When a child grabs the turning base of a toy, something must slip before the gears suffer. That is this part's job, between a shaft and a notched cup around it.

- Heights are from the cup's floor. The cup has ten notches: 6.1 mm radius at the bottom of each, 5.4 mm at the crests, straight flanks between them, open above 6.5 mm.
- The shaft is 2 mm steel, with a knurl 2.15 mm over its crests. Its shoulder is 9.5 mm up, and a wall that turns with the cup lies at 9.7 mm.
- The shaft turns anticlockwise seen from above.
- It must carry 19 mN m without slipping and let go at about 25.
- In normal running it should not rub or hold the cup off centre.
- The cup is pushed on from below, unseen, at any angle.
- It may slip for seconds at a time, thousands of times in its life.
- Yearly need: 200,000.

Slipping again and again calls for a spring that doesn't tire and slides well without oil. Acetal does both, and moulding makes hub and springs in one piece.

Two curved arms, 1 mm thick and 6 mm high, run 110 degrees around the hub at 4.6 mm radius. Each ends in a round nose that reaches 5.9 mm. It stops 0.2 mm short of a notch's bottom, but only 1.1 x sin 60° - 0.9 = 0.05 mm clear of the flanks, and must move in 0.5 mm to pass a crest. That takes 0.5 x 2,600 x 0.5 / (1.12 x 4.6³) = 6 N a nose, and the arm sees 6 x 4.6 / 1 = 28 MPa, which acetal stands. I estimate 25 mN m from this; friction makes it a matter for test.

The noses trail behind their arms' roots in the direction of turning, so they give way instead of digging in. Two opposite arms keep the side forces balanced.

The noses are pointed below to find the notches. The hub is 9 mm long for grip and stops at the shaft's shoulder.

The model, in build123d:

```python
"""Clutch. Two curved spring arms, each with a nose in a notch. The shaft turns anticlockwise from above, so the noses trail, and give way if the cup is held.
z = 0 is the clutch's lower end, 0.5 mm above the cup's floor."""

import math
from build123d import *

DRAFT = 0.7
PLAY = 0.2  # a side, between mouldings that move on each other
CLUTCH_H = 6
CLUTCH_HUB = 9
CLUTCH_ARM_R = 4.6
CLUTCH_ARM_T = 1
CLUTCH_SWEEP = 110
CLUTCH_NOSE_R = 0.9
NOTCH_R = 6.1
PRESS_D = 1.99
LEAD_IN = 0.7


def spot(p, level, along):
    return Vector(p.X, level, p.Y) if along == "y" else Vector(p.X, p.Y, level)


def peg(at, d, start, end, draft=-DRAFT, along="y"):
    """A round pin, d across at start, that narrows toward end by the draft (widens, if that is negative)."""
    base = Plane(spot(Vector(at), start, along), z_dir=spot(Vector(), end - start, along))
    r = d / 2 - abs(end - start) * math.tan(math.radians(draft))
    return Solid.make_cone(d / 2, r, abs(end - start), base) if draft else Solid.make_cylinder(d / 2, abs(end - start), base)


def turned(*profile):
    """A profile of corners (r, z), revolved about z."""
    with BuildPart() as part:
        with BuildSketch(Plane.XZ):
            Polygon(*profile, align=None)
        revolve(axis=Axis.Z)
    return part.part


def bore(d, long):
    """Through, with a lead-in at the far end."""
    return [peg((0, 0), d, -1, long + 1, 0, "z"), peg((0, 0), d - 0.2, long - 0.4, long + 0.1, -45, "z")]


nose = turned((0, 0), (CLUTCH_NOSE_R - 0.6, 0), (CLUTCH_NOSE_R, LEAD_IN), (CLUTCH_NOSE_R, CLUTCH_H), (0, CLUTCH_H))
with BuildPart() as clutch:
    with BuildSketch():
        for start in (0, 180):
            SlotArc(Edge.make_circle(CLUTCH_ARM_R, start_angle=start, end_angle=start + CLUTCH_SWEEP), CLUTCH_ARM_T)
        SlotOverall(2 * CLUTCH_ARM_R + CLUTCH_ARM_T + 0.1, 1.8, rotation=CLUTCH_SWEEP)
    extrude(amount=CLUTCH_H)
    with PolarLocations(NOTCH_R - CLUTCH_NOSE_R - PLAY, 2):  # pointed below, to find the notches
        add(nose)
    add(peg((0, 0), 4.8, 0, CLUTCH_HUB, DRAFT, "z"))
    add(bore(PRESS_D, CLUTCH_HUB), mode=Mode.SUBTRACT)

result = clutch.part
```
